This is the foot of a patrol robot's sensor mast, and it also carries the navigation lidar, which must stay square to the mast. All positions are from the mast's axis. Below lies a steel plate with six M6 threads on a 160 mm circle, the first 30° off the forward line. An aluminium tube of 50.8 mm diameter rises on the axis. The lidar's round base, 132 mm across, stands 134 mm ahead on four M4 screws from above, on a 121 mm circle at 45°. Two M5 lidar screws, 32 mm to each side of the base's centre, are reached from below. The steel plate has a 26 mm hole for cables 55 mm behind the axis and, under the lidar, an opening 98 mm long and 110 mm wide, centred 134 mm ahead. Cover pillars 12 mm thick stand 114 mm to each side, 24 mm behind the axis. A pull at the mast's top puts 62 N m on the foot. 100 a year.

One flat plate under both tube and lidar gives them a common face, so the lidar's level follows the mast's. It is laser cut from 7.94 mm aluminium 6061, which welds to the tube and is thick enough for the four M4 threads.

The outline is 190 mm wide round the mast and narrows toward its front end, 202 mm ahead. Its half width of 95 mm stays 13 mm clear of the cover pillars.

A moment of 62 N m puts about 2 × 62/(6 × 0.08) = 260 N on the most loaded M6 screw. Over the 55 mm from tube to screw that bends the plate by 14 N m, or some 34 MPa if only 40 mm of width works.

The tube's hole is 51.2 mm, for easy entry before welding. Its 0.4 mm of play would let the tube lean about 3° in the plate's thickness, so a jig must hold the tube square to the plate during welding, and the lidar's end of the plate is checked against the tube once it is cool. Two 12 mm holes let the lidar screws' heads and the key through from below, so the lidar can be changed without lifting its base.

The model, in CadQuery:

```python
"""Mast flange."""

import cadquery as cq

SLAB = 7.94
CLEAR = {3: 3.4, 4: 4.5, 5: 5.5, 6: 6.6, 8: 9}  # clearance holes by thread
LIDAR_X = 134
SPINE_D = 50.8
MAST_PCD = 160
MAST_FLANGE = [(-95, -95, 80), (70, -95, 60), (202, -58, 50), (202, 58, 50), (70, 95, 60), (-95, 95, 80)]
MAST_LEADS_X = -55
LIDAR_PCD = 121
LIDAR_SCREWS = [(0, -32), (0, 32)]


def upright(points, z0, z1):
    """A plan through (x, y, corner radius), extruded from z0 to z1."""
    body = (
        cq.Workplane("XY", origin=(0, 0, z0))
        .polyline([(x, y) for x, y, _ in points])
        .close()
        .extrude(z1 - z0)
    )
    for x, y, radius in points:
        corner = cq.selectors.NearestToPointSelector((x, y, (z0 + z1) / 2))
        body = body.edges(corner).fillet(radius)
    return body


SPINE_HOLE = SPINE_D + 0.4


def make_mast_flange():
    return (
        upright(MAST_FLANGE, 0, SLAB)
        .faces(">Z")
        .workplane(origin=(0, 0, 0))
        .hole(SPINE_HOLE)
        .polarArray(MAST_PCD / 2, 30, 360, 6)
        .hole(CLEAR[6])
        .pushPoints([(MAST_LEADS_X, 0)])
        .hole(26)
        .center(LIDAR_X, 0)
        .pushPoints(LIDAR_SCREWS)
        .hole(12)  # the lidar is unscrewed through these
        .polarArray(LIDAR_PCD / 2, 45, 360, 4)
        .hole(4)
    )


result = make_mast_flange()
```
